On each side of a stacker truck a flat stay braces the mast against the chassis. The mast rail and the stay lie in different planes, and this part bridges them.

Take the middle of the rail's back as zero, x outward, y fore and aft, z up.

- The rail's back is a flat steel face, 108 mm wide in y, with a 15 mm wall. Rollers run inside, so nothing may pass through.
- The stay's inner face lies at x = 67. The stay is 15 mm thick.
- The stay is held by two M10 x 30 screws at y = ±14 and located by two 12 mm dowels, 32 mm long, at y = ±36, all at z = 0. The dowels take the force.
- The force is 10 kN, pushing or pulling along a line 19° from the horizontal in the stay's plane.
- Two per truck, 800 a year.

The gap is 67 mm and the load is moderate, so a solid piece of bar is simplest: S355 flat bar, 100 x 40 mm, sawn to 67 mm. The sawn ends become the two joint faces.

The 100 mm side lies fore and aft, where most of the force acts. It leaves 4 mm each side on the 108 mm rail for a weld.

The 10 kN acts in the middle of the stay, 74.5 mm from the rail. Fore-and-aft and vertical bending together give about 20 MPa at the block's root.

All four holes are blind, 22 mm deep, so the rail stays whole. The dowels reach 17 mm in and the screws 15 mm. Each dowel bears about 5 kN, 44 MPa in shear. Their holes are reamed together with the stay's once the mast stands plumb, so both dowels carry.

The part in FreeCAD (millimetres):

```python
"""Stay block. Zero is the middle of the rail's back, but here x runs fore and aft, y up and z outward."""

import FreeCAD as App
import Part
from FreeCAD import Vector

SIDES = (1, -1)
BODY_HALF = 385
MAST_Y = 960
OUTER_X = 318
DOWEL_D = 12
STAY_Z = 950
STAY_HEAD_BOLTS = [(MAST_Y + s * 14, STAY_Z) for s in SIDES]
STAY_HEAD_DOWELS = [(MAST_Y + s * 36, STAY_Z) for s in SIDES]


def shifted(points, dx, dy):
    return [(x + dx, y + dy) for x, y in points]


def block(x0, x1, y0, y1, z0, z1):
    return Part.makeBox(x1 - x0, y1 - y0, z1 - z0, Vector(x0, y0, z0))


def drill(shape, d, points, start, end):
    return shape.cut([Part.makeCylinder(d / 2, end - start, Vector(x, y, start)) for x, y in points])


height = BODY_HALF - OUTER_X
bar = block(-50, 50, -20, 20, 0, height)
for d, holes in ((10, STAY_HEAD_BOLTS), (DOWEL_D, STAY_HEAD_DOWELS)):
    bar = drill(bar, d, shifted(holes, -MAST_Y, -STAY_Z), height - 22, height)

result = bar
Part.show(result)
```
